A winch motor in its housing slides on this base to tension a belt; the base is screwed to a boat's sheet deck. Datum: the deck point below the motor's axis at the housing's front, x away from the drum, y toward the motor's rear. The housing's sole lies 30 mm above the deck and reaches from x = -94 to 30 and y = 0 to 104. M4 screws clamp it at (-50, 15) and (-42, 89). A horizontal M4 screw at y = 15, 40 mm up, pushes it away from the drum. From below come four 4.2 mm screws at x = -84 and 12, y = 29 and 113. A deck screw at (-2, 97) must stay reachable. A guide strip is fixed across the front by eight 2.9 mm screws, 6 and 24 mm up, at x = -96, -57, -18 and 21. The belt pulls 250 N, 68 mm above the deck. Spray; ten a year.

The base is one block 30 mm high and 138 mm long, so the housing's whole sole slides on it. PETG stands water, and filament printing suits a thick block at ten a year.

The belt's moment is 250 N x 0.068 m = 17 N·m. Over deck screws 96 mm apart that is about 90 N each, which 16 mm deep pilot holes of 3.3 mm can hold. A sloping foot, 8 mm high at its edge, runs 12 mm further out on the side away from the drum.

An ear 9 mm thick rises 24 mm above the top on the drum's side. It carries the tension screw, so the screw pushes straight against the belt's pull. The ear and the two clamping places have 5 mm holes for melted-in M4 inserts, because threads in the plastic would wear with each adjustment.

An 11 mm hole runs right through over the deck screw. Eight 2.3 mm pilots in the front take the guide strip.

CAD program (build123d, mm):

```python
"""Motor bed. In the boat's x and y, standing on z = 0; the brief's datum lies at x = 602, y = -329."""

from build123d import *

UP = (Align.CENTER, Align.CENTER, Align.MIN)
DOWN = (Align.CENTER, Align.CENTER, Align.MAX)
CUT = Mode.SUBTRACT
AFT = (1, 0, 0)
STARBOARD = (0, 1, 0)


def corners(dx, dy, z=0, at=(0, 0)):
    return [(at[0] + i * dx / 2, at[1] + j * dy / 2, z) for i in (-1, 1) for j in (-1, 1)]


RAIL_TOP = 695
DECK_T = 3
DECK_Z = RAIL_TOP + DECK_T
STRINGER_Y = (-338, -232, 118)
WINCH_TIES = [(x, STRINGER_Y[1]) for x in (292, 342, 600)]  # deck screws; the last one lies under this base
MOTOR_FRONT = -329
BED_X = (496, 634)
BED_Z = 728
BED_SCREWS = corners(96, 84, at=(566, -258))
STRIP_SCREWS = [(506 + 39 * k, z) for k in range(4) for z in (704, 722)]
LUG_Y = MOTOR_FRONT + 15
LUG_TOP = 758
SLIDE_SCREWS = [(552, LUG_Y, LUG_TOP), (560, -240, BED_Z + 8)]
TENSION_Z = 738


def rounded_outline(points, inset=0):
    """A face through (u, v, radius) corners, listed anticlockwise; with inset, the same face that much smaller."""
    with BuildSketch(mode=Mode.PRIVATE) as outline:
        Polygon(*[p[:2] for p in points], align=None)
        for u, v, radius in points:
            if radius:
                fillet(outline.vertices().sort_by_distance((u, v, 0))[0], radius)
        if inset:
            offset(amount=-inset)
    return outline.sketch


def block(x, y, z, mode=Mode.ADD):
    """A box between two values on each axis."""
    with Locations(tuple(sum(pair) / 2 for pair in (x, y, z))):
        Box(*[abs(b - a) for a, b in (x, y, z)], mode=mode)


def aim(point, way=(0, 0, 1), across=None):
    """The place at a point whose z points that way."""
    return Location(Plane(origin=point, x_dir=across, z_dir=way))


def rods(places, d, length, mode=Mode.ADD):
    """Cylinders that start at each place and run along its z, or against it if the length is negative."""
    with Locations(*places):
        Cylinder(d / 2, abs(length), align=UP if length > 0 else DOWN, mode=mode)


high = BED_Z - DECK_Z
with BuildPart() as bed:
    extrude(Plane.XZ.offset(-MOTOR_FRONT) * rounded_outline([(x, z, 0) for x, z in ((BED_X[0], 0), (BED_X[1], 0), (BED_X[1], high), (BED_X[0], high))]), 110, dir=STARBOARD)
    extrude(Plane.XZ.offset(-MOTOR_FRONT - 22) * rounded_outline([(x, z, 0) for x, z in ((BED_X[0], 0), (BED_X[1] + 12, 0), (BED_X[1] + 12, 8), (BED_X[1], high - 8), (BED_X[0], high - 8))]), 127, dir=STARBOARD)
    block((BED_X[0], BED_X[0] + 9), (LUG_Y - 13, LUG_Y + 13), (high, LUG_TOP - DECK_Z - 6))  # ear for the tension screw
    rods([aim((BED_X[0], LUG_Y, TENSION_Z - DECK_Z), AFT)], 5, 9, CUT)
    rods([(x, y, high) for x, y, _ in SLIDE_SCREWS], 5, -14, CUT)
    rods(BED_SCREWS, 3.3, 16, CUT)
    rods([WINCH_TIES[2]], 11, high, CUT)
    rods([aim((x, MOTOR_FRONT, z - DECK_Z), STARBOARD) for x, z in STRIP_SCREWS], 2.3, 12, CUT)

result = bed.part
```
